The user works our jack's pump with a removable lever, and opens its release screw with the same lever. That lever is your part.

For pumping it slips into a round socket, 20.5 mm in bore and 54 mm deep. The socket turns about a link pin; its floor is 4 mm behind that pin and its mouth 50 mm in front. The plunger, 27 mm in front of the pin, resists with 4.26 kN at the jack's rating. The hand holds 50 mm from the free end, swings through 45°, and may have to push 350 N at most, friction included.

The release screw is 10 mm in diameter and ends 12.2 mm out from the face of the casting. A 4 mm cross pin, 20 mm long, passes through it with its centre 7.7 mm from that face.

It will be used with oily hands in damp garages, and gets left on the floor. Plan for 4,000 a year.

Pumping sets the length and the strength, and the release screw sets the shape of one end. A sawn S355 tube does both jobs: its bore passes over the screw, which a solid bar could not do without drilling.

At 490 mm long, the hand is 436 mm from the link pin and pushes 4,260 × 27 / 436 = 264 N, which leaves room for friction under 350. A longer handle would ease the push but lengthen the sweep, already 340 mm a stroke.

The tube is 20 mm outside, an easy slip fit in the socket even when painted. With a 3 mm wall its section modulus is 597 mm³. It bends most at the socket's mouth: 350 N × 386 mm / 597 mm³ = 226 MPa, against a yield of 355.

The socket end has a notch through both walls, 4.8 mm wide for the 4 mm pin. It is 9 mm deep, so it bottoms on the pin just before the tube touches the casting. The grip end is chamfered 0.6 mm to take off the saw's sharp edge.

CAD program (build123d, mm):

```python
"""Handle."""

from build123d import *

HANDLE_D, HANDLE_WALL, HANDLE_L, HANDLE_CHAMFER = 20, 3, 490, 0.6
KEY_W, KEY_L = 4.8, 9  # the handle's notch turns the release screw
CUT = Mode.SUBTRACT
UP = (Align.CENTER, Align.CENTER, Align.MIN)


def rod(d, z0, z1, mode=Mode.ADD):
    with Locations((0, 0, z0)):
        Cylinder(d / 2, z1 - z0, align=UP, mode=mode)


def ring(bore, d, length):
    with BuildPart() as piece:
        rod(d, 0, length)
        rod(bore, 0, length, CUT)
    return piece.part


with BuildPart() as handle:
    add(ring(HANDLE_D - 2 * HANDLE_WALL, HANDLE_D, HANDLE_L))
    chamfer(handle.edges().group_by(Axis.Z)[-1], HANDLE_CHAMFER)
    with BuildSketch(Plane.XZ):
        SlotOverall(2 * KEY_L, KEY_W, rotation=90)
    extrude(amount=HANDLE_D, both=True, mode=CUT)

result = handle.part
```
